We need the piece that holds one swivel castor on our serving robot's floor plate. Four go into each robot, 800 a year. Take the castor's swivel axis and the floor plate's top as datum. The castor's 60 mm square plate must sit with its top face 30 mm above the datum, held by four M5 screws from below on a 44 mm square. The castor turns all the way round and sweeps a radius of 43 mm, so the 3 mm mild steel floor plate has a notch there, 86 mm wide and open at the end of the robot. Steel to stand on reaches 52 mm to each side of the axis, and 30 mm toward the open end. The worst load is 400 N upward, acting up to 15 mm off the axis in any direction. The floors are sometimes wet.

The castor needs a flat seat 30 mm up, with nothing inside its 43 mm sweep. A bridge over the notch does that in one piece: 3.04 mm S235, laser cut, with two legs folded down. It is welded to the floor plate and powder coated with it.

The legs are 89.9 mm apart inside, which leaves 2 mm beside the sweep and lands them on steel just outside the notch. Over the outside it is 96 mm wide, within the 104 mm available. It is 60 mm deep, like the castor's plate.

With 400 N at mid-span, and no help from the legs' stiffness, the top sees 400 × 90 / 4 = 9 N m. The 15 mm offset adds up to 3 N m. On a section of 60 × 3.04 mm that makes 130 MPa, just over half of yield. Four 6.4 mm holes take press-in M5 nuts, so a castor can be changed from below without a spanner above.

The part in CadQuery (millimetres):

```python
"""Castor pad. The origin lies on the swivel axis, at the seat for the castor's plate, 30 mm above the floor plate's top."""

import cadquery as cq

COVER_T = 0.76
SKIN_T = 1.21
STIFF_T = 1.52
FLOOR_T = 3.04
ARM_T = 4.76
BEND_R = {COVER_T: 0.8, SKIN_T: 1.2, STIFF_T: 1.6, FLOOR_T: 3.2, ARM_T: 5}
CLINCH = {3: (4.2, 6.3, 1.5), 4: (5.4, 7.9, 2), 5: (6.4, 8.7, 2), 6: (8.7, 11, 4)}  # self-clinching nuts: hole, body, height
FLOOR_Z = 35
FLOOR_TOP = FLOOR_Z + FLOOR_T
CASTOR_H = 68
CASTOR_PLATE = 60
CASTOR_BOLTS = 44
CASTOR_SWEEP = 43
PAD_W = 2 * CASTOR_SWEEP + 10


# A bridge over the notch in each corner of the floor plate
foot = FLOOR_TOP - CASTOR_H
inside = (
    cq.Workplane("XY", origin=(0, 0, foot))
    .box(PAD_W - 2 * FLOOR_T, CASTOR_PLATE, -foot, centered=(True, True, False))
    .edges("|Y and >Z")
    .fillet(BEND_R[FLOOR_T])
)
pad = (
    cq.Workplane("XY", origin=(0, 0, foot))
    .box(PAD_W, CASTOR_PLATE, FLOOR_T - foot, centered=(True, True, False))
    .edges("|Y and >Z")
    .fillet(BEND_R[FLOOR_T] + FLOOR_T)
    .cut(inside)
    .faces(">Z")
    .workplane(origin=(0, 0, FLOOR_T))
    .rarray(CASTOR_BOLTS, CASTOR_BOLTS, 2, 2)
    .hole(CLINCH[5][0])
)

result = pad
```
